This part joins a gearmotor's shaft to a removable robot wheel. Distances in mm, outward from the gearbox's face.

- Shaft: 6 across, tip at 22, with a flat 2.5 from its axis between 7 and 22. A fixed boss 12 across reaches to 6.
- Wheel hub: a hexagon socket 12.05 across flats, mouth at 8.4, 11 deep. Further in, a 10.0 bore runs from 23.4 to a web at 33.4. The web is 2 thick and takes an M4 x 6 screw from outside.
- The wheel must come off with that one screw, leaving this part on the shaft.
- Torque: up to 2 N m, both ways.
- Wheel load: up to 75 N, acting as far out as 54.
- Dry indoor use; 1,600 a year.

The socket asks for a 12 mm hexagon, and brass C360 is sold as drawn hexagon bar of that size. The flats therefore need no milling. The bar is sawn, turned, reamed and tapped. Drawn bar is never over size, so it always enters the 12.05 mm socket.

The hexagon is 11 mm long. Beyond it the part is turned to a 9.95 mm pilot that fits the hub's 10 mm bore, so the wheel's tilting load is taken at two places well apart. The pilot's end meets the hub's web, and the M4 screw pulls the two together with 4 mm of thread engaged.

The bore is 6.02 mm and 13.9 mm deep; the shaft stops on its floor, which sets the position. Two M3 set screws, 3 and 8 mm from the inner end, press on the shaft's flat. At 3 mm long they sit 0.5 mm below the hexagon's face, so the hub slides over them.

The model, in CadQuery:

```python
"""Coupler. Its inner end lies on z = 0, 7.9 mm outward from the gearbox's face; +z points outward."""

import math
import cadquery as cq

COUPLER_HEX, COUPLER_HEX_L, COUPLER_L, COUPLER_PILOT = 12, 11, 25.5, 9.95  # drawn bar to h11, never over size
COUPLER_BORE, COUPLER_BORE_L, SET_SCREWS_Z, LEAD_IN = 6.02, 13.9, (3, 8), 0.4  # the shaft's end stops on the bore's floor


def cos(angle):
    return math.cos(math.radians(angle))


def tan(angle):
    return math.tan(math.radians(angle))


c, corner = LEAD_IN, COUPLER_HEX / 2 / cos(30)
turned = (
    cq.Workplane("XZ")
    .polyline([
        (COUPLER_BORE / 2 + c, 0),
        (corner + 1, 0),
        (corner + 1, COUPLER_HEX_L - 1.8),
        (COUPLER_HEX / 2 + 0.1, COUPLER_HEX_L),
        (COUPLER_PILOT / 2, COUPLER_HEX_L),
        (COUPLER_PILOT / 2, COUPLER_L - c),
        (COUPLER_PILOT / 2 - c, COUPLER_L),
        (2, COUPLER_L),
        (2, COUPLER_BORE_L + (COUPLER_BORE / 2 - 2) / tan(59)),
        (COUPLER_BORE / 2, COUPLER_BORE_L),
        (COUPLER_BORE / 2, c),
    ])
    .close()
    .revolve(360, (0, 0, 0), (0, 1, 0))
)
set_screws = (
    cq.Workplane("ZX")
    .pushPoints([(z, 0) for z in SET_SCREWS_Z])
    .circle(3 / 2)
    .extrude(COUPLER_HEX)
)
coupler = (
    cq.Workplane("XY")
    .polygon(6, 2 * corner)
    .extrude(COUPLER_L)
    .intersect(turned)
    .cut(set_screws)
)

result = coupler
```
